- Four of these keep a toothed belt on two pulleys, one at each side of each pulley: 1,200 a year.
- Datum: the pulley's end face, on its axis.
- The face has a centring step 51.8 mm in diameter and 1.2 mm high, and three M4 threads on a 61 mm circle. The teeth reach 80.1 mm in diameter.
- The belt is 50 mm wide on a 52 mm pulley; its back runs at 84.6 mm in diameter.
- Fixed neighbours: 4.5 mm out from the face, and 98 mm in diameter.
- The belt's edge rubs lightly when it wanders, at up to 600 rpm, and must not be cut or climb over.

A thin round dish with a flared rim suits spinning: the form is simple, and 1,200 a year hardly carry a press tool. I use 1.5 mm stainless 304, which stays smooth against the belt without a coating. The screw holes are drilled afterwards and the edges tumbled.

- The 52 mm bore fits the centring step. The sheet is thicker than the step is high, so the screws clamp it flat.
- The flange is flat to 81 mm, just beyond the teeth, so no gap opens at their ends.
- From there it flares 15 degrees away from the belt through a 4 mm radius. A wandering belt meets a slope, not an edge.
- The rim is 90 mm across, 2.7 mm higher than the belt's back. It leans out 2.5 mm, inside the 4.5 mm allowed.

CAD program (OpenSCAD, mm):

```openscad
// Pulley flange.

$fn = 192;

CLEARANCE = 4.5;  // M4

RIM_D = 90;
RIM_BORE = 52;
RIM_SHEET = 1.5;

// three screws on this circle, the first at this angle
RIM_CIRCLE = 61;
RIM_COUNT = 3;
RIM_FIRST = 180;

// beyond the teeth a flange flares away from the belt: diameter, angle, inner radius
RIM_FLAT = 81;
RIM_FLARE = 15;
RIM_BEND = 4;

BEND_STEPS = 8;
eps = 0.01;

// The section of a pulley flange at this depth under the face that the belt meets: its bore, the bend and its rim.
function flange_line(depth) =
    let (
        radius = RIM_BEND + RIM_SHEET,
        bend = [
            for (k = [0 : BEND_STEPS])
                let (a = RIM_FLARE * k / BEND_STEPS)
                [RIM_FLAT / 2 + (radius - depth) * sin(a), radius - (radius - depth) * cos(a)]
        ],
        run = RIM_D / 2 - RIM_FLAT / 2 - radius * sin(RIM_FLARE)
    )
    concat(
        [[RIM_BORE / 2, depth]],
        bend,
        [bend[BEND_STEPS] + [run, run * tan(RIM_FLARE)]]
    );

function reversed(points) = [for (k = [len(points) - 1 : -1 : 0]) points[k]];

module rim_holes() {
    for (k = [0 : RIM_COUNT - 1])
        rotate([0, 0, RIM_FIRST + 360 * k / RIM_COUNT])
            translate([RIM_CIRCLE / 2, 0, -eps])
                cylinder(d = CLEARANCE, h = RIM_SHEET + 2 * eps);
}

module flange() {
    difference() {
        rotate_extrude()
            polygon(concat(flange_line(0), reversed(flange_line(RIM_SHEET))));
        rim_holes();
    }
}

flange();
```
